Where a motor's leads enter the sealed hull of a sea rescue drone, something has to keep the water out. The leads run inside a hollow strut and then through the hull's wall.

- Passage: diameter 12.8 through the wall and the strut's end behind it.
- Wall: 2.4 mm thick at the passage, which crosses it 7 degrees off square. A bond gap of 0.3 mm parts it from the strut's end.
- Leads: three, 2.9 mm over soft silicone insulation.
- Fitting: the leads are threaded first, with the part loose; it is then slid in by hand from inside the hull, and must stop at the right depth.
- It must seal to IP68 in salt water, and stay tight while the motor shakes the leads.
- 8,000 a year.

Rubber seals both the wall and the leads by its own squeeze, so no sealant is needed and a lead can be replaced. EPDM stands salt water and weather, and compression moulding suits the small plain shape, parted at the flange.

The plug is 13.7 mm in a 12.8 mm passage, a squeeze of 7%. It reaches 2.5 mm into the strut, and its front millimetre tapers to 12.2 mm so that it starts by hand.

Three 2.5 mm holes grip the 2.9 mm leads, 14% squeeze. They sit on a 2.6 mm radius, which leaves 2 mm of rubber between them and 3 mm outside. Their mouths on the strut side are countersunk.

A flange of 15.2 mm, 1.2 mm thick, stops the plug inside the hull. It sits 3.2 mm from the duct face, not 2.4, because the slope brings the wall's inner face that far up on one side.

The part in FreeCAD (millimetres):

```python
"""Lead grommet. Plugs the hull's wall and the strut behind it, and squeezes each motor lead by a seventh.

z runs into the hull; z = 0 lies in the wall, 0.2 mm from its duct face.
"""

import math

import FreeCAD as App
import Part
from FreeCAD import Vector

BORE_WALL = 2  # at the hull's seam; draft makes it 2.4 at the passage
STRUT_BORE = (10.4, 12.8)  # the strut's bore at the motor and at the hull's wall
PHASE_R, PHASE_HOLE = 2.6, 2.5  # a hole in the grommet for each 2.9 mm motor lead


def turned(*points):
    """A profile of (radius, height) points, turned about Z."""
    outline = [Vector(x, 0, z) for x, z in points]
    profile = Part.Face(Part.makePolygon(outline + outline[:1]))
    return profile.revolve(Vector(0, 0, 0), Vector(0, 0, 1), 360)


r, face = STRUT_BORE[1] / 2, BORE_WALL + 1
seal = turned((0, -3), (r - 0.3, -3), (r + 0.45, -2), (r + 0.45, face), (r + 1.2, face), (r + 1.2, face + 1.2), (0, face + 1.2))

hole_r = PHASE_HOLE / 2
sink_depth = 0.5 / math.tan(math.radians(40 / 2))
hole = turned((0, -3), (hole_r + 0.5, -3), (hole_r, -3 + sink_depth), (hole_r, face + 2), (0, face + 2))
hole.translate(Vector(PHASE_R, 0, 0))
for angle in (0, 120, 240):
    seal = seal.cut(hole.rotated(Vector(0, 0, 0), Vector(0, 0, 1), angle))

result = seal
Part.show(result)
```
